- Front ring of a tilting drone camera: it holds the cover glass and finishes the snout.
- Datum: the tilt axis; distances run forward along the lens's axis.
- The snout is 11 mm in diameter and ends at 17. Inside it the lens barrel, 8 mm in diameter, ends at 18.
- Cover glass: 9.6 mm in diameter, 0.7 thick.
- Glue holds the glass in the ring, and the ring on the snout.
- The view is 120 degrees wide, from a point about 0.6 mm behind the barrel's end, and must stay clear.
- The fixed housing reaches 11.4 from the axis. When the lens points down, the floor is 24.3 from it.
- The glass should not touch a flat surface on which the lens is laid.
- 50,000 a year; dust, dry weather.

Everything here hangs on stacking glass and lens closely enough to keep a wide view. A small ABS moulding does it, black so that it reflects little.

The ring runs from 12.8 to 20 mm and is 14 mm across. Its rear edge clears the housing by 1.4 mm, and its front corner swings at 21 mm, inside the 24.3 mm to the floor.

It slides 4.2 mm over the snout and comes to rest on the lens barrel's end, which sets its depth. The lip there has a 7.2 mm opening. A ray at 60 degrees passes the lip's front edge 2.4 mm off the axis, where 3.6 mm is free.

The glass lies on a ledge 1 mm below the rim. Being 0.7 mm thick, it stays 0.3 mm behind the rim, which takes the scratches. Four notches, 1.6 mm wide, cut into the rear edge.

CAD program (CadQuery, mm):

```python
"""Lens bezel. Axis z, from its rear edge."""

import cadquery as cq

SNOUT_D = 11
BEZEL_D = 14
BEZEL_FROM = 12.8
LENS_FACE = 20
GLASS_D = 9.6
GLASS_SEAT = 1


length, r = LENS_FACE - BEZEL_FROM, BEZEL_D / 2
bezel = (
    cq.Workplane("XZ")
    .polyline([
        (SNOUT_D / 2 + 0.13, 0),
        (r, 0),
        (r - 0.2, length - 0.6),
        (r - 0.7, length),
        (r - 1.4, length),
        (r - 1.5, length - 0.25),
        (GLASS_D / 2 + 0.08, length - 0.25),
        (GLASS_D / 2 + 0.08, length - GLASS_SEAT),
        (4.1, length - GLASS_SEAT),
        (4, length - GLASS_SEAT - 0.2),
        (3.6, length - GLASS_SEAT - 0.2),
        (3.6, length - 2),
        (SNOUT_D / 2 + 0.06, length - 2),
    ])
    .close()
    .revolve(360, (0, 0, 0), (0, 1, 0))
)

notch = cq.Workplane("XY", origin=(6.5, 0, -0.1)).rect(5, 1.6).extrude(3.7, taper=2)
for angle in (40, 140, 220, 320):
    bezel = bezel.cut(notch.rotate((0, 0, 0), (0, 0, 1), angle))

result = bezel
```
